Next-to-last gear of a robot's wheel drive: a wheel and a pinion in one, free on a fixed 2 mm hardened pin. All teeth are module 0.4 with a 25 degree pressure angle.

Take the wheel's rear face as zero. The wheel is driven by an 11-tooth pinion, profile shift +0.3, at 6.2 mm centres; that pinion ends at 2.3 mm. The gear's own pinion drives a 23-tooth output gear, shift −0.3, at 6.8 mm centres, which lies from 2.8 to 7.0 mm. Fixed stops stand at −0.1 and 7.2 mm, and the gear needs a little end play between them. The step to the driving pinion must be 20:11.

It passes 0.14 N m in normal work and 0.45 N m when the robot's wheel is held, at up to about 310 rpm, in grease. Quantity: 6,000 a year.

The centre distances fix 20 teeth on the wheel and 11 on the pinion, with shifts of −0.3 and +0.3 to match their mates. The shift also keeps the small pinion from being undercut.

The pinion sees the most force: 0.14 / 0.0022 = 64 N in normal work and about 200 N when stalled. That calls for case-hardened steel. The pinion's teeth run right up to the wheel, where a hob could not run out, so the gear is metal injection moulded in one piece.

The wheel is 2.3 mm wide, the full length its driver offers. The whole gear is 7.1 mm long and floats 0.2 mm between the stops. A 3.5 mm hub stands 0.15 mm beyond the pinion's teeth and takes the thrust there.

The bore is reamed to 2.03 mm before hardening, 0.03 mm over the pin, and leaves 0.8 mm of steel under the pinion's roots. The gate lies in a shallow dimple in the wheel's face, so its stub cannot rub.

The model, in CadQuery:

```python
"""Wide cluster gear."""

import math
import cadquery as cq

SMALL_EDGE = 0.2
RUN_FIT = 0.03
FRONT_FLOOR = 3.4
THRUST_D = 3.5
GEAR_HUB = 0.15
MODULE, PRESSURE_ANGLE, SHIFT, BACKLASH, TOPPING = 0.4, 25, 0.3, 0.02, 0.05
PINION_TEETH = 11
WHEEL_TEETH = 20
GEAR_PIN_D = 2
WIDE_FACE = 2.3
OUTPUT_FACE = 4.2
WHEEL_GAP = 0.5
END_PLAY = 0.1
GATE_R, GATE_DIMPLE_D, GATE_DEPTH = 2.5, 1.3, 0.25  # the gears' gates lie under their faces
GEAR_BORE = GEAR_PIN_D + RUN_FIT  # runs on the bought pin; too fine to grind, so it is reamed before its thin case
BUSH_Z = -FRONT_FLOOR - END_PLAY
OUTPUT_Z = BUSH_Z - END_PLAY - OUTPUT_FACE
WIDE_Z = OUTPUT_Z - WHEEL_GAP - WIDE_FACE
WIDE_GEAR = WIDE_FACE, -FRONT_FLOOR - END_PLAY - WIDE_Z, GEAR_HUB


def polar(r, degrees):
    return r * math.cos(math.radians(degrees)), r * math.sin(math.radians(degrees))


def slope(degrees):
    return math.tan(math.radians(degrees))


def drafted(d, z0, z1, angle, at=(0, 0)):
    """A round boss or cored hole, d across at z0, that narrows by the draft angle toward z1."""
    high = abs(z1 - z0)
    up = cq.Vector(0, 0, 1 if z1 > z0 else -1)
    return cq.Workplane(obj=cq.Solid.makeCone(d / 2, d / 2 - high * slope(angle), high, cq.Vector(*at, z0), up))


def turned(points):
    """A body of revolution about z through (radius, z) corners."""
    return cq.Workplane("XZ").polyline(points).close().revolve(360, (0, 0, 0), (0, 1, 0))


def tip_radius(teeth, shift):
    """The pinions' tips are cut back, and keep a land of 0.4 module."""
    return MODULE * (teeth / 2 + 1 + shift) - TOPPING * (teeth == PINION_TEETH)


def gear_outline(teeth, shift):
    """Involute teeth with fully rounded roots, one of them on +x."""
    alpha = math.radians(PRESSURE_ANGLE)
    pitch = MODULE * teeth / 2
    base, tip, root = pitch * math.cos(alpha), tip_radius(teeth, shift), pitch - MODULE * (1.25 - shift)
    thick = MODULE * (math.pi / 2 + 2 * shift * math.tan(alpha)) - BACKLASH

    def half(r):
        roll = math.acos(min(base / r, 1))
        return math.degrees(thick / (2 * pitch) + math.tan(alpha) - alpha - math.tan(roll) + roll)

    radii = [base + (tip - base) * (k / 6) ** 2 for k in range(7)]
    outline = cq.Workplane("XY").moveTo(*polar(base, -half(base)))
    for k in range(teeth):
        a, step = 360 * k / teeth, 360 / teeth
        outline = (
            outline.spline([polar(r, a - half(r)) for r in radii[1:]], includeCurrent=True)
            .threePointArc(polar(tip, a), polar(tip, a + half(tip)))
            .spline([polar(r, a + half(r)) for r in reversed(radii[:-1])], includeCurrent=True)
            .threePointArc(polar(root, a + step / 2), polar(base, a + step - half(base)))
        )
    return outline.close()


def tooth_lead(z, size):
    """The ring that chamfers a pinion's teeth where they slide into mesh."""
    tip = tip_radius(PINION_TEETH, SHIFT)
    return turned([(tip - 2 * size, z + size), (tip + size, z - 2 * size), (tip + size, z + size)])


def cluster_gear(face, length, hub, bore=GEAR_BORE):
    """A wheel on z = 0 with its pinion; the hub on the pinion's end takes the thrust."""
    wheel = gear_outline(WHEEL_TEETH, -SHIFT).extrude(face)
    pinion = gear_outline(PINION_TEETH, SHIFT).extrude(length - hub)
    return (
        wheel.union(pinion)
        .cut(tooth_lead(length - hub, SMALL_EDGE))
        .union(cq.Workplane("XY").circle(THRUST_D / 2).extrude(length))
        .faces(">Z")
        .workplane(origin=(0, 0, length))
        .cskHole(bore, GEAR_BORE + 2 * SMALL_EDGE, 90)
        .cut(drafted(GATE_DIMPLE_D, 0, GATE_DEPTH, 10, (GATE_R, 0)))
    )


result = cluster_gear(*WIDE_GEAR)
```
